This foot ties a delivery robot's upright shelf spine to its chassis. One per robot, 1,000 a year.

Datum: the base's centre on the upper deck; y points rearward.
- Below: M8 posts at (±98, -55) and (±98, 115); M4 deck threads at (±75, -165).
- Above: two 20 × 40 mm tubes centred at (±45, -216), and two upright 4 mm plates with inner faces at x = ±55, from y = -228 to 122.
- Deck fittings to clear: a harness collar 44 mm across at (0, -32); a fuse cap 84 mm across at (0, 48), opened by hand; screw caps 12 mm across at (±80, 20) and (±80, 120).
- Feet of the cover, 14 mm across, stand on the deck at (±138, 40) and (±90, 165).

The spine brings about 600 N down and 215 Nm tipping rearward at the tubes. Drinks may run down inside and must not pool round the harness.

Tipping rearward loads the rear posts: (215 Nm - 600 N × 0.161 m) / 0.17 m = 700 N on the pair. The upright plates carry the bending along the foot, so the foot itself can be flat 4 mm S235, laser cut and welded to tubes and plates.

The outline is 132 mm wide at its front edge and widens to 228 mm at the posts, clear of the cover's feet. Four 9 mm holes take the post screws, and two 4.5 mm holes hold the front down on the deck.

A window 96 mm wide and 280 mm long clears the harness collar and leaves a hand room at the fuse cap. A 56 mm channel opens it toward the front between the tubes, so water runs off forward. Holes of 14 mm leave 1 mm round each screw cap.

The model, in CadQuery:

```python
"""Spine foot."""

import cadquery as cq

SIDES = (-1, 1)
CLEARANCE = {3: 3.4, 4: 4.5, 5: 5.5, 6: 6.6, 8: 9}


def pairs(*spots):
    """Each spot on the left and on the right."""
    return [(side * x, *rest) for x, *rest in spots for side in SIDES]


def both_sides(half):
    """Corners of the right half of an outline, and their mirror images."""
    return half + [(-x, *rest) for x, *rest in half[::-1] if x]


def corners(x, y, centre=(0, 0)):
    return [(centre[0] + u, centre[1] + v) for u, v in pairs((x, -y), (x, y))]


POST_X = 98
FRONT_POST_Y = -55
REAR_POST_Y = 115
POSTS = pairs((POST_X, FRONT_POST_Y), (POST_X, REAR_POST_Y))
TUBE_Y = -216
FOOT_T, FOOT_OUTLINE, FOOT_SCREWS = 4, [(66, -244), (114, -78), (114, 131)], pairs((75, -165))
DRAIN_W = 56
SCREW_CAP_D = 8
POWER_Y = 70
SCREW_CAPS = corners(80, 50, centre=(0, POWER_Y))

# for the harness, and a hand to the fuses
window = (
    cq.Workplane("XY")
    .center(0, -40)
    .rect(96, 280)
    .extrude(FOOT_T)
    .edges("|Z")
    .fillet(20)
)

# lets water run off forward
drain = cq.Workplane("XY").center(0, TUBE_Y).rect(DRAIN_W, 100).extrude(FOOT_T)

foot = (
    cq.Workplane("XY")
    .polyline(both_sides(FOOT_OUTLINE))
    .close()
    .extrude(FOOT_T)
    .edges("|Z")
    .fillet(10)
    .cut(window)
    .cut(drain)
    .faces(">Z")
    .workplane(origin=(0, 0, FOOT_T))
    .pushPoints(SCREW_CAPS)
    .hole(SCREW_CAP_D + 6)  # round the caps over the board's screws
    .pushPoints(POSTS)
    .hole(CLEARANCE[8])
    .pushPoints(FOOT_SCREWS)
    .hole(CLEARANCE[4])
)

result = foot
```
